The video antenna of our quadcopter stands on a thin mast at the tail, and this part holds it. Datum: midway between the two tail standoffs, at the part's underside; y aft, z up, mm.

The standoffs are 3.5 in diameter, at x = ±9.5. The top plate's underside is at z 5, and the plate ends at y 3. The mast is 3.5 in diameter; its foot is at (0, 7.2, 3.5) and it rises aft at 44° to the horizontal. The whole antenna weighs 3.1 g, centred about 70 up the mast. Its thin cable leaves through the mast's foot and has a plug that needs a 2.9 passage.

Two battery leads rise between the standoffs, within x ±2.3 and forward of y 2.1. Keep clear of them.

Hard landings reach eight times gravity, and in a crash the mast should give way and spring back. It must pull out by hand for replacement. 1,500 a year, outdoors.

Since the mast has to spring back, the holder itself is the spring: one piece of TPU, injection moulded.

Two sleeves, 5 mm high, sit directly under the top plate. Their 3.4 mm bores stretch over the 3.5 mm standoffs, so they need no screws of their own. A V-shaped web joins them behind the battery leads; its front edge in the middle is at y 4, which leaves 1.9 mm.

The socket is a hexagon, 6.2 mm across flats, along the mast's axis. Its 3.4 mm bore grips the mast for 9 mm with a 1.4 mm wall at the flats. On landing the antenna pulls with 0.0031 × 9.81 × 8 × 70 = 17 N·mm, or about 2 N at each end of the grip. Below the mast's foot the bore steps down to 2.9 mm. That step stops the mast and still passes the cable's plug.

The sleeves have draft both ways from mid height, where the mould parts. The leaning socket is drilled afterwards in a jig.

The part in FreeCAD (millimetres):

```python
"""Mast holder. Its origin lies between the tail standoffs, on its underside."""

from math import cos, radians, sin, tan

import FreeCAD as App
import Part
from FreeCAD import Vector

SIDES = (1, -1)
ARM_T = 3
MAIN_T = 2
STANDOFF_D = 3.5
STANDOFF_L = 20
ARM_Z = 7
MAIN_Z = ARM_Z + ARM_T
DECK_Z = MAIN_Z + MAIN_T
TOP_Z = DECK_Z + STANDOFF_L
TAIL_POST = (9.5, 34)
LEAD_IN = 0.3
GRIP = 0.1
DRAFT = 1
GRIP_BORE = STANDOFF_D - GRIP
TAIL_SLEEVE_D = 5.6
MAST_SLEEVE_H = 5
MAST_FOOT = (41.2, 30.5)
MAST_LEAN = 44
MAST_D = 3.5
MAST_SOCKET_L = 9
MAST_SOCKET_AF = 6.2
COAX_WAY_D = 2.9  # for the mast's coax and its U.FL plug


def both(*points):
    """The points with their mirror images across the centre line."""
    return [(side * x, y) for x, y in points for side in SIDES]


def polar(radius, angle):
    return radius * cos(radians(angle)), radius * sin(radians(angle))


def profile(points):
    """A straight-sided face."""
    return Part.Face(Part.makePolygon(points + points[:1]))


def turned(section):
    """A piece turned about Z from its half section."""
    face = profile([Vector(r, 0, z) for r, z in section])
    return face.revolve(Vector(0, 0, 0), Vector(0, 0, 1), 360)


def tail_sleeve(height, parting):
    """The half section of a sleeve that stretches over a tail standoff; the outside has draft both ways from the parting."""
    outer, bore, lean = TAIL_SLEEVE_D / 2, GRIP_BORE / 2, tan(radians(DRAFT))
    skin = [(0, 0), (outer - parting * lean, 0), (outer, parting), (outer - (height - parting) * lean, height), (0, height)]
    return skin, [(0, 0), (bore + LEAD_IN, 0), (bore, LEAD_IN), (bore, height), (0, height)]


MAST_PARTING, MAST_WEB_Y = MAST_SLEEVE_H / 2, 12
MAST_SEAT = Vector(0, MAST_FOOT[0] - TAIL_POST[1], MAST_FOOT[1] - TOP_Z + MAST_SLEEVE_H)
bored = True

x = TAIL_POST[0]
foot = App.Placement(MAST_SEAT, App.Rotation(Vector(1, 0, 0), MAST_LEAN - 90))

corner = MAST_SOCKET_AF / 2 / cos(radians(30))
hexagon = profile([Vector(*polar(corner, 60 * i), -1.2) for i in range(6)])
holder = hexagon.extrude(Vector(0, 0, MAST_SOCKET_L + 1.2)).transformed(foot.toMatrix())

web = [(x, -1), (x, 2.6), (4, 9), (3, MAST_WEB_Y), (-3, MAST_WEB_Y), (-4, 9), (-x, 2.6), (-x, -1), (-3.5, 4), (3.5, 4)]
added = [profile([Vector(*point, 0) for point in web]).extrude(Vector(0, 0, MAST_SLEEVE_H))]
removed = []
skin, hole = tail_sleeve(MAST_SLEEVE_H, MAST_PARTING)
for at in both((x, 0)):
    added.append(turned(skin).translated(Vector(*at, 0)))
    removed.append(turned(hole).translated(Vector(*at, 0)))

if bored:
    bore, way = (MAST_D - GRIP) / 2, COAX_WAY_D / 2
    socket = [(0, -MAST_SOCKET_AF), (way, -MAST_SOCKET_AF), (way, -0.15), (bore, 0), (bore, MAST_SOCKET_L - LEAD_IN), (bore + LEAD_IN, MAST_SOCKET_L), (0, MAST_SOCKET_L)]
    removed.append(turned(socket).transformed(foot.toMatrix()))

holder = holder.multiFuse(added).removeSplitter()
for tool in removed:
    holder = holder.cut(tool)

result = holder.removeSplitter()
Part.show(result)
```
